We need one housing for six places where a belt pulley's shaft is held beside the pulley. With the shaft's axis as datum, the mounting face lies 60 mm away and square to the belt's pull. Four places take a 6204 bearing (20 × 47 × 14 mm) and two take a 6005 (25 × 47 × 12 mm). The bearing goes in from the pulley's side and must be stopped on the far side, with the shaft free to pass.

The belt loads the housing with up to 1.3 kN, toward the mounting face in some places and away from it in others. Behind the housing a wall stands 45 mm from the face nearest the pulley, and a cover lies 66 mm above the axis. Screws come through the mounting wall from behind. Make it for 180 pieces a year, indoors.

Both bearings measure 47 mm outside, so one bore serves all six places. The seat is 46.98 mm, a light press fit, and 14 mm deep for the wider bearing. Behind it a 6 mm shoulder with a 41 mm opening stops the outer ring and lets either shaft through. That makes the block 20 mm thick, well inside the 45 mm.

It is milled from 6061 flat bar on both sides and anodised. The foot is 64 mm tall and the far end is rounded to 28 mm, which leaves 8.5 mm of metal round the seat at its thinnest. Two M8 threads, 36 mm apart, enter the foot's edge in the middle of the thickness and run 20 mm deep. When the belt pulls away from the wall, each carries 650 N. A small chamfer at the seat's mouth leads the bearing in.

The model, in CadQuery:

```python
"""Bearing block. It holds a shaft beside its belt pulley; the shoulder takes the bearing's outer ring.
The shaft's axis is z, the face nearest the pulley z = 0, and the mounting face looks toward -x."""

import cadquery as cq

BEAM_T = 4
PLATE = 15  # milled aluminium plates
BEARING_6204 = (20, 28.6, 47, 14)
SEAT_GRIP, LEAD_IN = 0.02, 0.5  # bearing seats are N7
GEARBOX = 90
GEARBOX_OUT = GEARBOX / 2 + PLATE
CARRIER_T = 6
CHEEK_T = 20
CHEEK_H = 64

_, _, outside, width = BEARING_6204
housing = (
    cq.Workplane("XY", origin=(-GEARBOX_OUT, 0, 0))
    .box(GEARBOX_OUT + CHEEK_H / 2, CHEEK_H, CHEEK_T, centered=(False, True, False))
    .edges("|Z and >X")
    .fillet(28)
)
housing = (
    housing.faces("<Z")
    .workplane(origin=(0, 0, 0))
    .hole(outside - SEAT_GRIP, width)
    .faces("<Z")
    .edges(cq.selectors.RadiusNthSelector(0))
    .chamfer(LEAD_IN)
)
housing = housing.faces("<Z").workplane(origin=(0, 0, 0)).hole(outside - 6)

# Threads are drawn at their major diameter.
housing = (
    housing.faces("<X")
    .workplane(origin=(0, 0, CHEEK_T / 2))
    .pushPoints([(-18, 0), (18, 0)])
    .hole(8, 30 - CARRIER_T - BEAM_T)
)

result = housing
```
